A finger on the roof of a small drone has to work a push switch on the circuit board far below. All heights are from the ground, on the switch's axis. The switch's round plunger is 3.5 mm across and ends at 45 mm; it moves 0.25 mm at 1.6 N, and the switch's body ends at 41.5 mm. The roof's surface is at about 60 mm, with a 3.8 mm hole that continues down a guide to 53 mm and opens there to about 5 mm. The roof is lowered over the part at assembly, and the part must not fall out or lift afterwards. Make it for 100,000 drones a year.

The job is to bridge some 15 mm between plunger and roof and stay put. An ABS moulding does both in one piece.

Its foot is a socket 2.4 mm deep with a 3.45 mm bore, so it grips the 3.5 mm plunger by 0.05 mm and needs no glue. A small lead-in starts it. The foot ends at 42.6 mm, which leaves 1.1 mm to the switch's body, enough for the 0.25 mm stroke.

Above the socket the stem narrows from 3.8 to 3.5 mm at its top, loose in the hole so that it cannot bind. The top is at 60.9 mm with a 0.5 mm rounded edge, and stands proud of the roof even when pressed.

Four fins round the lower stem end at 52.7 mm, 0.3 mm under the guide. They are wider than the hole, so the button cannot lift off its plunger. A pin in the mould's core forms the socket.

The part in build123d (millimetres):

```python
"""Power button."""

import math
from build123d import *

WALL = 1.1
RIB_DRAFT = math.tan(math.radians(0.6))
BUTTON_D = 3.6
BUTTON_TOP = 60.9
GUIDE_Z = 53
SWITCH_H = 7
PLUNGER_D = 3.5
BUTTON_GRIP = 2.4
BOARD_T = 1.0
MAIN_Z = 37


def shrunk(corners, by):
    """An anticlockwise outline of (x, y, radius) corners, moved inward."""
    out = []
    for before, (x, y, r), after in zip([corners[-1], *corners], corners, [*corners[1:], corners[0]]):
        a = Vector(x - before[0], y - before[1]).normalized()
        b = Vector(after[0] - x, after[1] - y).normalized()
        reach = by / (1 + a.dot(b))
        out.append((x - (a.Y + b.Y) * reach, y + (a.X + b.X) * reach, r and max(r - math.copysign(1, a.cross(b).Z) * by, 0.2)))
    return out


def contour(points, radii):
    """A closed wire through points in space, its corners rounded."""
    points, turns = [Vector(p) for p in points], []
    for before, here, after, r in zip([points[-1], *points], points, [*points[1:], points[0]], radii):
        a, b = (before - here).normalized(), (after - here).normalized()
        half = math.radians(a.get_angle(b)) / 2
        run = r / math.tan(half)
        turns.append([here + a * run, here + (a + b).normalized() * (r / math.sin(half) - r), here + b * run] if r else [here])
    edges = []
    for turn, following in zip(turns, [*turns[1:], turns[0]]):
        edges += [Edge.make_three_point_arc(*turn)] if len(turn) > 1 else []
        edges.append(Edge.make_line(turn[-1], following[0]))
    return Wire(edges)


def stack(*levels):
    """A solid through level outlines, each given as (corners, z, inset)."""
    wires = []
    for corners, z, by in levels:
        corners = shrunk(corners, by)
        wires.append(contour([(x, y, z) for x, y, _ in corners], [r for *_, r in corners]))
    return Solid.make_loft(wires, ruled=True)


def prism(corners, z0, z1, by=0, slope=0):
    """An outline carried from z0 to z1, narrowing by slope on the way."""
    return stack((corners, z0, by), (corners, z1, by + slope * abs(z1 - z0)))


def oblong(x0, x1, y0, y1, r=0):
    (x0, x1), (y0, y1) = sorted((x0, x1)), sorted((y0, y1))
    return [(x0, y0, r), (x1, y0, r), (x1, y1, r), (x0, y1, r)]


def brick(x0, x1, y0, y1, z0, z1, slope=0, r=0):
    return prism(oblong(x0, x1, y0, y1, r), z0, z1, slope=slope)


seat, grip = MAIN_Z + BOARD_T + SWITCH_H, (PLUNGER_D - 0.05) / 2
foot = seat - BUTTON_GRIP
with BuildPart() as button:
    with BuildSketch(Plane.XZ):
        Polygon((0, seat), (grip, seat), (grip, foot + 0.3), (grip + 0.3, foot), (grip + WALL + 0.05, foot), (grip + WALL, seat + 0.6), (BUTTON_D / 2 + 0.1, seat + 1.6),
                (BUTTON_D / 2 - 0.05, BUTTON_TOP), (0, BUTTON_TOP), align=None)
    revolve(axis=Axis.Z)
    fillet(button.edges().sort_by(Axis.Z)[-1], 0.5)
    with PolarLocations(0, 2, angular_range=180):  # fins under the guide keep it from lifting
        add(brick(0.2 - grip - WALL, grip + WALL - 0.2, -0.5, 0.5, seat, GUIDE_Z - 0.3, slope=RIB_DRAFT))

result = button.part
```
